Where a round signal lead leaves a plastic outlet on a servo motor, something must seal it and keep it from sliding.

- The lead is 6 mm in diameter, and the part is threaded on before the connector is fitted.
- The outlet closes round it in two halves, split along the lead's axis. Its collar is 13.4 mm outside and needs at least 2 mm of wall; the passage is 7.5 mm long. The halves will be moulded to suit your shape, 0.2 mm tight all round.
- Light tugs along the lead, either way.
- Dust, splashing coolant and oil, near a motor frame at about 95 °C.
- One per motor, 20,000 a year.

A closed sleeve of NBR has no slit to leak, and it can be one because it goes on before the connector. It is 6.5 mm long, within the 7.5 mm passage, with a 6 mm bore that slides on easily. The squeeze comes later, from the two halves.

At the ends the sleeve is 7.6 mm across, so the rubber is 0.8 mm thick, and 0.2 mm of squeeze is a firm 25%. A plain sleeve could creep out under tugs. A ridge 9 mm across in the middle sits in a matching groove and locks it both ways. Its flanks slope, so the halves close over it without pinching. The groove, at 8.6 mm, leaves the collar 2.4 mm of wall.

The part is the same from both ends, so it cannot go on the wrong way round. It is pressed along its axis, with the mould parted at the edge of the ridge.

The model, in CadQuery:

```python
"""Encoder grommet."""

import cadquery as cq

SIGNAL_LEAD_D = 6
BEAD_D = 9
BEAD_NECK_D = 7.6
BEAD_L = 6.5


def bead():
    """Half section (r, z) of the encoder lead's grommet, with a ridge that keeps it in its seat."""
    neck, ridge, half = BEAD_NECK_D / 2, BEAD_D / 2, BEAD_L / 2
    return [(neck, -half), (neck, -2), (ridge, -0.7), (ridge, 0.7), (neck, 2), (neck, half)]


grommet = (
    cq.Workplane("XZ")
    .polyline([(SIGNAL_LEAD_D / 2, -BEAD_L / 2), *bead(), (SIGNAL_LEAD_D / 2, BEAD_L / 2)])
    .close()
    .revolve(360, (0, 0, 0), (0, 1, 0))
)

result = grommet
```
